- Needed: 3,000 a year, one for each end of a robot's upper arm tube.
- Datum: the face that seats on the joint housing.
- Housing side: a recess 110 mm across and 7 mm deep inside a rim 116 mm across. In its floor are ten M4 threads, 8 mm deep, on a 99 mm circle at ±30°, ±60°, ±90°, ±120° and ±150°.
- A 3 mm pin stands 3 mm out of that floor at 180° on the same circle. An M3 locking screw comes in radially at 0°, 3.5 mm from the datum.
- Tube side: an aluminium tube 86 mm outside, bored to 80.6 mm for 26 mm, starting 21 mm from the datum. It is bonded, with two 3 mm cross pins 10 and 17 mm from its end.
- Wires pass through the middle.
- The joint must come off the arm with hand tools while the tube stays bonded.
- Load: 150 N m, bending or twisting.

The flange must spread from an 86 mm tube to a 99 mm screw circle, with the screws reachable beside the tube. I turn it from aluminium 6061-T6, mill the holes and anodise it.

The pilot is 109.9 mm across and 7.1 mm high. The recess is 7 mm deep, so the flange seats on the floor and not on the rim. The screw heads sit 10 mm above the datum in 8 mm counterbores. An M4 × 16 then has 6 mm in the housing, and its head clears the tube by 3 mm. Bent toward the gaps at 0° and 180°, 150 N m puts 150 × cos 30°/(4 × 0.0495) = 656 N on each screw beside them.

An 8 mm radius leads the load from flange to neck. The spigot is 80.48 mm across and 25 mm long, which leaves 0.06 mm all round for adhesive. In torsion the bond sees about 0.6 MPa. The pin holes are reamed together with the tube.

CAD program (build123d, mm):

```python
"""Tube flange."""

from math import cos, radians, sin, tan
from types import SimpleNamespace
from build123d import *

SHOULDER_OFFSET = 135.85  # axis 1 to the upper arm
WRIST_STEP = 94.65  # from one small module to the next
SLIP = 0.04
SEAM_PLAY = 0.1
GLUE_GAP = 0.06
LEAD_IN = 0.5
EDGE_BREAK = 0.3
PITCH = {2: 0.4, 3: 0.5, 4: 0.7, 6: 1, 8: 1.25}
CLEARANCE = {2: 2.2, 3: 3.4, 4: 4.5, 6: 6.6}
COUNTERBORE = {3: (6, 3.4), 4: (8, 4.4), 6: (11, 6.4)}
SHORT_STANDOFF_H = 8
STANDOFF_H = 10
LONG_STANDOFF_H = 18
BOARD_T = 1.6
MODULE_SIZES = dict(  # large, small
    name=("Large", "Small"),
    step=(SHOULDER_OFFSET, WRIST_STEP),
    barrel_d=(118, 76), branch_d=(116, 75), blend=(6, 4),
    side_x=(63.5, 40.5), lip_t=(7, 5), mouth_z=(-61, -45.5), rim_z=(35, 22),
    cap_z=(63, 55), cap_tilt=(8, 0), cap_round=(12, 9), bead_h=(7, 5.5), pad_angles=((180,), (149, 188)), pad_w=(26, 18), pad_z=(24, 33), pad_taper=(5, 2),
    post_r=(48, 29), post_angles=((45, 135, 225, 315), (60, 180, 300)),
    cap_posts=((LONG_STANDOFF_H, SHORT_STANDOFF_H, SHORT_STANDOFF_H, LONG_STANDOFF_H), (STANDOFF_H,) * 3),
    flange_d=(110, 70), seam_r=(49.5, 30.5), screw=(4, 3), seam_screw=(14, 10), seam_thread=(8, 5.5), keyhole_d=(8.5, 6.7), rim_chamfer=(0.3, 0.5),
    twist=(10, 12),  # far enough that each washer leaves its entry hole and sits on both sides of the slot
    channel_w=(14, 9), eye_d=(26, 16), relief_angles=((17, -17), ()), boss_d=(9, 6.5),
    # hat-type strain wave gear, catalogue sizes 25 and 14
    gear_size=(25, 14), gear_z=(-60, -45), gear_d=(110, 70), gear_screw_r=(51, 32), gear_screws=(12, 8), gear_screw=(35, 25),
    ring_d=(85, 50), ring_bore=(63, 36), ring_h=(12, 7), ring_screw_r=(38.5, 22), ring_screws=(16, 8), ring_screw=(16, 10), pilot_h=(4, 3),
    race_d=(89, 54), roller_h=(19, 14), brim_t=(3, 2.5), wave_h=(10, 6), wave_bore=(28, 17),
    # motor, axle and bearings (bore, outside, width, inner ring)
    end_plate_t=(4, 3), end_plate_play=(0.05, SLIP), stator_d=(85, 50), stator_bore=(52, 30), stack_h=(23, 14),
    axle_d=(25, 14), axle_bore=(19, 11), axle_flats=(23.5, 13), collar_d=(33, 19.5),
    front_bearing=((25, 37, 7, 28.8), (15, 24, 5, 17.9)), rear_bearing=((30, 42, 7, 33.8), (17, 26, 5, 19.9)),
    # snap rings SB and SW (groove, width, thickness): the rear bearing takes the gear's thrust both ways
    bore_ring=((43.2, 2.3, 1.5), (27, 1.75, 1)), shaft_ring=((29.1, 2.3, 1.5), (16.2, 1.75, 1.2)),
    # wire tube, its foot (diameter, thickness) and the bearing that centres its top
    tube_d=(17, 10), tube_bore=(13, 6.5), tube_foot=((25, 2.5), (18, 2)), tube_bearing=((17, 23, 4, 19.2), (10, 15, 4, 11.8)),
    # brake between DIN 471 rings and DIN 988 spacers, and the encoders
    groove_d=(23.9, 13.4), clip_t=(1.2, 1), spacer_d=(35, 20), lining_d=(30, 19), star_hub_d=(32, 19), arm_root_w=(5, 3.6), pin_r=(29, 22), pin_angle=(270, 235),
    # two opposed disc springs (outside, bore, thickness, free height) press with 110 and 33 N, on the flat of their curve, so the stack needs no setting.
    # On two linings of friction 0.4 the brake holds 122 and 22 N m at the joint; with the gear's friction it gives way at 183 and 33, under the gear's peak
    brake_spring=((39.6, 25.5, 0.5, 1.3), (23.7, 14.3, 0.3, 0.75)), brake_squeeze=(0.6, 0.3),
    hub_d=(33, 22), disc_d=(42, 30), bracket_d=(66, 48), sensor_angle=(80, 110), lead_angle=(113, 148),
    # board, slotted plate and wires
    board_d=(106, 67), band_r=((38, 44), (21, 25)), bush_ring_d=(24, 18), meanders=(6, 4), wire_r=(51, 31), tie_r=(48.3, 28.8),
    bush_bore=(7, 4.5), bush_hole=(10, 8), liner_d=(12.7, 6.35),
    wire_loop=(((10, -45, 12), (27, -30, 10), (39, -9, 5)), ((7, -55, 9), (16, -35, 7), (22, -10, 3.5))),  # radius, angle and height over the slotted plate
    sockets=({"side power": (19, 29), "tube power": (3, 29), "side bus": (23.5, -19), "tube bus": (12.5, -17), "motor": (-18, 29), "encoder": (7, 41), "brake": (18, -44.5),
              "wrist power": (10, 17.5)},
             {"side power": (7.5, 15), "tube power": (-2.5, 16.5), "side bus": (8.5, -13), "tube bus": (0.5, -15), "motor": (-14.5, 16.5), "encoder": (0.5, 26.5), "brake": (3, -28.5)}),
    # rated: the large motor's 1.8 N m through the gear at 67%, and the small gear's own limit
    peak_torque=(150, 28), rated_torque=(120, 14), gear_torques=((140, 204, 369), (14, 36, 70)), motor_amps=(11.5, 1.8), chain_amps=(12, 5),
)
RIM_SLOPE = 24
CAP_WALL = 2
SEAM_ANGLES = [side * a for side in (1, -1) for a in range(30, 180, 30)]  # five screws a side
GUIDE_PIN_D, GUIDE_PIN_IN, ALIGNMENT_THREAD = 3, 3, 5
NECK_H = 2.5
STOP_T = 2
WINDING_H = 4
BRACKET_T = 5
SLOTTED_T = 1
STAR_T = 2
PIN_CLEAR = 0.8
SPACER_T, LINING_T, BRAKE_PLATE_T = 0.5, 0.5, 1
SPRING_GAP = 1
GUIDE_L = 7
BUSH_LIP = 2
BEND_R = 1


def stacked(j):
    """Adds the heights at which a module's parts stand, from the output to the cap."""
    j.out_z = j.side_x - j.step
    j.seam_z = j.out_z + j.lip_t
    j.flange_h = j.gear_z - j.out_z
    j.neck_top = j.mouth_z + NECK_H - j.out_z
    j.front_z = j.gear_z + 0.5 - j.front_bearing[2]
    j.tube_z = j.front_z - SPRING_GAP - j.tube_foot[1]
    j.wave_z = j.gear_z + 1.5
    j.roller_z = j.gear_z + j.ring_h
    j.brim_z = j.roller_z + j.roller_h
    j.end_plate_z = j.brim_z + j.brim_t
    j.shoulder_z = j.end_plate_z + j.end_plate_t
    j.rear_z = j.shoulder_z - STOP_T - j.rear_bearing[2]
    j.stack_z = j.shoulder_z + 1 + WINDING_H
    j.floor_z = j.stack_z + j.stack_h + STOP_T
    j.bracket_z = j.floor_z + SHORT_STANDOFF_H
    j.guide_z = j.bracket_z + BRACKET_T - GUIDE_L
    j.star_z = j.guide_z - PIN_CLEAR - STAR_T
    j.lining_z = (j.star_z - LINING_T, j.star_z + STAR_T)
    j.brake_plate_z = (j.lining_z[0] - BRAKE_PLATE_T, j.lining_z[1] + LINING_T)
    j.spring_z = j.brake_plate_z[0] - 2 * (j.brake_spring[3] - j.brake_squeeze)
    j.flats_z = j.brake_plate_z[0] - 1
    j.clip_z = (j.spring_z - SPACER_T - j.clip_t, j.brake_plate_z[1] + BRAKE_PLATE_T)
    j.hub_z = j.clip_z[1] + j.clip_t + SPACER_T
    j.disc_z = j.bracket_z + BRACKET_T + 2
    j.axle_top = j.disc_z - 0.5
    j.tube_bearing_z = j.disc_z + 1
    j.board_z = j.bracket_z + BRACKET_T + STANDOFF_H
    j.magnet_z = j.board_z + BOARD_T + 0.5
    j.slotted_z = j.board_z + BOARD_T + STANDOFF_H
    j.end_plate_d = j.gear_d - j.end_plate_play
    j.room_d = j.barrel_d - 7.5
    j.sensor_r = j.disc_d / 2 + 4
    j.disc_seat_d = j.axle_d + 4
    j.magnet_bore = j.tube_d - 1
    j.magnet_d = j.magnet_bore + 6
    j.bush_d = j.bush_hole + 2 * BUSH_LIP
    j.bend_x = j.tie_r - SLOTTED_T - BEND_R
    j.spot_d = j.branch_d - 0.4
    j.chip_x = j.magnet_d / 2 + 2.5
    j.grease_r = j.ring_bore / 2 - 3
    j.gear_thread = j.gear_screw - (j.shoulder_z - j.roller_z) + 1.5
    j.gear_angles = [(k + 0.5) * 360 / j.gear_screws for k in range(j.gear_screws)]
    j.ring_angles = [(k + 0.5) * 360 / j.ring_screws for k in range(j.ring_screws)]
    j.cap_seats = [j.slotted_z + SLOTTED_T + h + CAP_WALL for h in j.cap_posts]
    j.rim = Plane.XY.offset(j.rim_z).rotated((0, -RIM_SLOPE, 0))
    j.side = Plane((j.side_x, 0, 0), x_dir=(0, 0, 1), z_dir=(1, 0, 0))  # a seam's x points to its alignment screw
    return j


LARGE, SMALL = (stacked(SimpleNamespace(**{key: pair[k] for key, pair in MODULE_SIZES.items()})) for k in (0, 1))
UPPER_TUBE_D, UPPER_TUBE_WALL, TUBE_FLANGE_T, FLARE_R, FLANGE_SCREW_SEAT = 86, 3, 5, 8, 10
TUBE_FLANGE_H = LARGE.lip_t + TUBE_FLANGE_T + FLARE_R + 1
SPIGOT_L, SPIGOT_WALL, LAP_STOCK = 25, 3, 0.6  # bonded laps in the bored ends of the tubes
LAP_PINS, LAP_PIN_D, LAP_PIN_L = (10, 17), 3, 6  # two pins clock each lap and back its bond


def polar(r, angle, z=0):
    return Vector(r * cos(radians(angle)), r * sin(radians(angle)), z)


def circle_of(r, angles, z=0):
    return [Pos(polar(r, a, z)) for a in angles]


def section(*corners):
    """Half section of a round piece from (diameter, z) corners; a third number is a chamfer or, if negative, a radius."""
    with BuildSketch(Plane.XZ) as half:
        with BuildLine():
            Polyline([(d / 2, z) for d, z, *_ in corners], close=True)
        make_face()
        for d, z, size in (c for c in corners if len(c) == 3):
            corner = half.vertices().sort_by_distance((d / 2, z, 0))[0]
            if size > 0:
                chamfer(corner, size)
            else:
                fillet(corner, -size)
    return half.sketch


def drill_cut(d, depth, mouth_d=0, mouth_depth=0):
    """What a 140 degree drill takes out below z = 0, widened at the mouth by a tap or reamer."""
    mouth = [(mouth_d, 0), (mouth_d, -mouth_depth), (d, -mouth_depth)] if mouth_d else [(d, 0)]
    with BuildPart() as cut:
        revolve(section((0, 0), *mouth, (d, -depth), (0, -depth - d / 2 * tan(radians(20)))), Axis.Z)
    return cut.part


def tapped_holes(places, m, depth, pitch=None, drilled=None):
    pitch = pitch or PITCH[m]
    cut = drill_cut(m - pitch, drilled or depth + 2 * pitch, m, depth)
    with Locations(places):
        add(cut, mode=Mode.SUBTRACT)


def from_below(places):
    return [p * Rot(X=180) for p in places]


def alignment_place(j, d):
    return Pos(d / 2, 0, j.lip_t / 2) * Rot(Y=90)


def lap_pins(d, end=0, inward=1, angle=0):
    """Where a lap's pins enter a tube, from the tube's end at that height."""
    return [Rot(Z=angle) * Pos(d / 2, 0, end + inward * along) * Rot(Y=90) for along in LAP_PINS]


def lap_holes(places):
    with Locations(places):
        Hole(LAP_PIN_D / 2, LAP_PIN_L + 2)


def tube_flange_section():
    j, top, spigot_d = LARGE, TUBE_FLANGE_H + SPIGOT_L, UPPER_TUBE_D - 2 * UPPER_TUBE_WALL + LAP_STOCK - 2 * GLUE_GAP
    bore, back = UPPER_TUBE_D - 2 * (UPPER_TUBE_WALL + SPIGOT_WALL), j.lip_t + TUBE_FLANGE_T
    return section((UPPER_TUBE_D, 0), (j.flange_d - SEAM_PLAY, 0, LEAD_IN), (j.flange_d - SEAM_PLAY, j.lip_t + 0.1), (j.branch_d, j.lip_t + 0.1, EDGE_BREAK), (j.branch_d, back, -2),
                   (UPPER_TUBE_D, back, -FLARE_R), (UPPER_TUBE_D, TUBE_FLANGE_H), (spigot_d, TUBE_FLANGE_H), (spigot_d, top, 1), (bore, top, EDGE_BREAK), (bore, back))


j = LARGE
with BuildPart() as flange:
    revolve(tube_flange_section(), Axis.Z)
    with Locations(circle_of(j.seam_r, SEAM_ANGLES, TUBE_FLANGE_H)):
        CounterBoreHole(CLEARANCE[j.screw] / 2, COUNTERBORE[j.screw][0] / 2, TUBE_FLANGE_H - FLANGE_SCREW_SEAT)
    tapped_holes([alignment_place(j, j.flange_d)], 3, ALIGNMENT_THREAD)
    with Locations(from_below([Pos(-j.seam_r, 0)])):
        add(drill_cut(GUIDE_PIN_D + 0.2, GUIDE_PIN_IN + 1), mode=Mode.SUBTRACT)
    lap_holes(lap_pins(UPPER_TUBE_D, TUBE_FLANGE_H))

result = flange.part
```
